The undriven end drum of a carton conveyor turns together with its shaft. All positions are from the drum's middle.

- Two bought self-aligning ball bearings, 20 × 47 × 18 mm, carry the shaft. Their inner faces stand at ±221 mm.
- The inner rings turn with the shaft and must not creep on it.
- The bearing blocks' outer faces are at ±243 mm, and the shaft must not stand out beyond them.
- The drum's two end discs are welded to the shaft at about ±205 mm.
- The belt pulls on the drum with up to 700 N in all, at about 35 rpm.
- Dry hall, some dust. 40 a year.

Bending is light. Each bearing takes 350 N, 25 mm from the disc, so the moment is 8,750 N mm. On a 25 mm shaft that is 8,750 / 1,534 = 6 MPa. Plain S235 bright bar will do. It also welds well to the discs, and the long middle needs no turning.

Only the ends are machined. Each steps down at ±221 mm to a shoulder that stops the bearing. The seat is 20.01 mm for a light press, 18 mm long to match the ring. Beyond it the journal drops to 19.98 mm, so the bearing can be started by hand before the press begins. A 1 mm chamfer finishes each end.

The overall length is 486 mm, flush with the blocks. Nothing drives this shaft, so it has no keyway. It is zinc plated with the welded drum, but both ends are masked from the shoulders outwards. A zinc layer of 8 µm would add 0.016 mm to each diameter: the seat would grow to 20.026 mm, too tight for a light press, and the journal to 19.996 mm, too close for a start by hand.

The model, in CadQuery:

```python
"""Tail shaft."""

import cadquery as cq

SHAFT_D = 25
JOURNAL_D = 20
BEARING_W = 18
JOURNAL_SEAT = JOURNAL_D + 0.01
JOURNAL_FREE = JOURNAL_D - 0.02
LOCATING_T = 1
CARTON_W = 440
FLANGE_BLOCK_T = 23


def turned(outline):
    """The section of a round piece about z, from (radius, z) corners."""
    return cq.Workplane("XZ").polyline(outline).close()


def journal(shoulder, end):
    """One end's outline: a press seat for the bearing, and beyond it a thinner end that the bearing slides over."""
    free, seat = JOURNAL_FREE / 2, JOURNAL_SEAT / 2
    step = [(free, shoulder + BEARING_W + 1), (seat, shoulder + BEARING_W), (seat, shoulder)]
    return [(free - 1, end), (free, end - 1), *step, (SHAFT_D / 2, shoulder)]


DRUM_SHOULDER_Y = CARTON_W / 2 + LOCATING_T


def roller_shaft(shoulder, front, rear):
    outline = [(0, front), *journal(shoulder, front), *[(r, -z) for r, z in journal(shoulder, rear)[::-1]], (0, -rear)]
    return turned(outline).revolve(360, (0, 0, 0), (0, 1, 0))


result = roller_shaft(DRUM_SHOULDER_Y, CARTON_W / 2 + FLANGE_BLOCK_T, CARTON_W / 2 + FLANGE_BLOCK_T)
```
